One wheel design is to serve both reduction stages in each of a flyer's two drives: four in a craft, forty a year.

In each stage it is driven by a 9-tooth pinion of module 0.3, 20°, shift +0.5, 3.5 mm outside, at a centre distance of 7.8 mm. One pinion is nylon, the other steel. The ratio per stage is 43:9.

The wheel is pressed on a square shaft seat, 1.43 mm across flats, with its corners turned to 1.83 mm. The seat is 1.6 mm long. In the second stage the 0.4 mm where the wheel comes on is a barb, whose corners rise to 1.94 mm; the wheel is pushed over it against a shoulder, with 1.2 mm between the two.

The second stage carries the most, 20 mN·m at the motor's current limit, at 24 turns a second. The first turns at about 6,900 rpm. Both run in grease. The whole craft weighs 22 g, so weight matters as much as strength.

The ratio fixes 43 teeth. A shift of −0.5 answers the pinion's +0.5, so the centres stay at 7.8 mm and the wheel is 13.2 mm across. Acetal is light, runs well in grease, and is unlike both the nylon and the steel pinion.

At 1.2 mm wide it fits the first stage's 1.6 mm seat, and just fills the second's between barb and shoulder. The bore is a square of 1.4 mm with its corners at 1.8 mm, a press of 0.03 mm. The flats carry the torque, so that does not depend on friction. Along the shaft the barb holds the second wheel, but the first is held by its press alone; its straight teeth put next to no load that way.

Between hub and rim only four spokes remain, each 1.0 mm wide. At 20 mN·m each takes about 1 N at the rim. Even as a plain cantilever 3.4 mm long it sees 17 MPa.

The windows are routed in the blank with 0.9 mm corners, in the same set-up as the bore. The square is broached next, and the teeth are hobbed last, located on the square.

The part in CadQuery (millimetres):

```python
"""Reduction wheel."""

from math import acos, cos, degrees, radians, sin, tan
import cadquery as cq


def polar(radius, angle):
    return (radius * cos(radians(angle)), radius * sin(radians(angle)))


MILLED_R = 0.9  # inside corners of milled pieces
MODULE = 0.3
WHEEL_TEETH = 43
SHIFT = 0.5
BACKLASH = 0.03
WHEEL_W = 1.2
SQUARE = 1.4
SQUARE_D = 1.8
WHEEL_HUB_R, WHEEL_RIM_R, SPOKE_W, SPOKES = 1.7, 5.1, 1.0, 4


def tip_diameter(module, teeth, shift=0):
    return module * (teeth + 2 + 2 * shift)


def gear_outline(module, teeth, shift=0):
    """Involute teeth of 20 degrees, the first on +X."""
    pressure = radians(20)
    base = module * teeth / 2 * cos(pressure)
    tip = tip_diameter(module, teeth, shift) / 2
    root = tip - 2.25 * module
    thick = module * (radians(90) + 2 * shift * tan(pressure)) - BACKLASH

    def half(radius):
        roll = acos(min(1, base / radius))
        return degrees(thick / (module * teeth) + tan(pressure) - pressure - tan(roll) + roll)

    start = max(base, root)
    middle = 0.55 * start + 0.45 * tip
    pitch = 360 / teeth
    outline = cq.Workplane("XY").moveTo(*polar(root, -half(start)))
    for k in range(teeth):
        mid = k * pitch
        if root < start:
            outline = outline.lineTo(*polar(start, mid - half(start)))
        outline = (
            outline
            .threePointArc(polar(middle, mid - half(middle)), polar(tip, mid - half(tip)))
            .threePointArc(polar(tip, mid), polar(tip, mid + half(tip)))
            .threePointArc(polar(middle, mid + half(middle)), polar(start, mid + half(start)))
        )
        if root < start:
            outline = outline.lineTo(*polar(root, mid + half(start)))
        outline = outline.threePointArc(
            polar(root, mid + pitch / 2), polar(root, mid + pitch - half(start))
        )
    return outline.close()


def squared(across, corners, length):
    """A square whose corners are turned off."""
    turned = cq.Workplane("XY").circle(corners / 2).extrude(length)
    return cq.Workplane("XY").rect(across, across).extrude(length).intersect(turned)


def wheel_windows():
    """Between hub, rim and spokes"""
    windows = cq.Workplane("XY").circle(WHEEL_RIM_R).circle(WHEEL_HUB_R).extrude(WHEEL_W)
    for k in range(SPOKES):
        spoke = (
            cq.Workplane("XY")
            .center(WHEEL_RIM_R, 0)
            .rect(2 * WHEEL_RIM_R, SPOKE_W)
            .extrude(WHEEL_W)
            .rotate((0, 0, 0), (0, 0, 1), k * 360 / SPOKES)
        )
        windows = windows.cut(spoke)
    return windows.edges("|Z").fillet(MILLED_R)


result = (
    gear_outline(MODULE, WHEEL_TEETH, -SHIFT)
    .extrude(WHEEL_W)
    .cut(squared(SQUARE, SQUARE_D, WHEEL_W))
    .cut(wheel_windows())
)
```
